- Job: guide the sprung catch that keeps a drone's battery from sliding out rearward.
- Datum: underside of the 2 mm battery tray, on the catch's axis; y forward, z up.
- The catch's stem is 16 mm across × 13 mm fore and aft and comes down through the tray. Its foot is at z = -13.5 when up and moves 6 mm down under the thumb.
- A spring of 7.5 mm outside diameter, 18 mm long as fitted, pushes the stem up from z = -20.5.
- A 2.9 × 32 mm screw enters the stem from below. Its head, 5.5 mm wide and 2.3 mm high, is the upper stop.
- The tray's tongue is 34 mm wide and ends at y = -16.
- The housing's rear wall slopes from y = 27 at z = 0 to y = 8 at z = -26, then drops almost straight.
- The tail arm's hinge socket, 49 mm in diameter, runs below the catch from y = 1 rearward; its top is at z = -35.
- Load: 52 N rearward from the battery (5.3 kg at 1 g).
- Outdoors, with spray. 300 a year.

The post has to hang in the wedge behind the sloping housing and still guide the stem deeply. I print it in PA12: at 300 a year a mould for a deep pocket with a counterbore below it would not pay.

The pocket is 16.6 × 13.6 mm, so the stem has 0.3 mm of play on each side, and 20.5 mm deep, which puts the spring's seat where it is wanted. With the catch up, 13.5 mm of stem is still inside to take the battery's push. A 3 mm floor carries the spring above and stops the screw's head below. The head runs in a 7 mm bore, 9 mm deep, and stays inside it even with the catch pressed: 6 mm of travel plus 2.3 mm of head. With the catch up, the spring holds the screw's head against the screw's hole in the floor, and spray that runs in past the stem could not leave that way. So a separate 3 mm drain hole runs from the pocket's floor down through the underside, 6.5 mm to one side of the axis; that keeps it clear of the spring and leaves 1.5 mm of wall to the head's bore.

The body is 34 mm wide, like the tongue, and 32.5 mm tall. Its front face slopes with the housing and clears it by about 1 mm. That slope leaves a forward shelf under the tray, where two tapping screws from above hold the post.

The part in FreeCAD (millimetres):

```python
"""Catch post. The origin is the drone's centre at the height of its arm tubes; the brief's datum lies at (0, -212, 59.5)."""

import FreeCAD as App
import Part
from FreeCAD import Vector

M3_CLEAR = 3.4
DECK_GAP, DECK_T = 25, 2
POST_UP = 30
HOUSING_WALL = 2.5
CANOPY_TOP = DECK_GAP + DECK_T + POST_UP + HOUSING_WALL
TRAY_TONGUE = -228
CATCH_HALF = 17
CATCH_Y = -212
CATCH_STEM = (16, 13)
CATCH_POST_FRONT, CATCH_POST_BOTTOM, CATCH_FLOOR, CATCH_SCREWS = -187, 27, (36, 39), (10, -191.5)
CATCH_DRAIN = (3, 6.5)  # diameter, and distance to one side of the catch's axis


def pad(length, width, radius, height):
    """A block with rounded upright edges, centred on the origin, that stands on z = 0."""
    block = Part.makeBox(length, width, height, Vector(-length / 2, -width / 2, 0))
    return block.makeFillet(radius, [e for e in block.Edges if e.BoundBox.ZLength > height / 2])


def bore(diameter, start, way, depth):
    """A round hole, as the cylinder to cut away."""
    return Part.makeCylinder(diameter / 2, depth, Vector(*start), Vector(*way))


UP = (0, 0, 1)
DOWN = (0, 0, -1)

side = [(TRAY_TONGUE, CANOPY_TOP), (TRAY_TONGUE, CATCH_POST_BOTTOM + 6), (TRAY_TONGUE + 6, CATCH_POST_BOTTOM), (-205.5, CATCH_POST_BOTTOM), (-205.5, 34), (CATCH_POST_FRONT, CANOPY_TOP - 1.5), (CATCH_POST_FRONT, CANOPY_TOP)]
profile = Part.makePolygon([Vector(-CATCH_HALF, y, z) for y, z in side + side[:1]])
post = Part.Face(profile).extrude(Vector(2 * CATCH_HALF, 0, 0))

pocket = pad(CATCH_STEM[0] + 0.6, CATCH_STEM[1] + 0.6, 2, CANOPY_TOP)
post = post.cut(pocket.translated(Vector(0, CATCH_Y, CATCH_FLOOR[1])))
post = post.cut(bore(M3_CLEAR, (0, CATCH_Y, CATCH_POST_BOTTOM), UP, CANOPY_TOP))
post = post.cut(bore(7, (0, CATCH_Y, CATCH_POST_BOTTOM), UP, CATCH_FLOOR[0] - CATCH_POST_BOTTOM))
post = post.cut(bore(CATCH_DRAIN[0], (CATCH_DRAIN[1], CATCH_Y, CATCH_POST_BOTTOM), UP, CANOPY_TOP))  # drains the pocket while the screw's head shuts the middle hole
for x in (-CATCH_SCREWS[0], CATCH_SCREWS[0]):
    post = post.cut(bore(2.4, (x, CATCH_SCREWS[1], CANOPY_TOP), DOWN, 9))

result = post.removeSplitter()
Part.show(result)
```
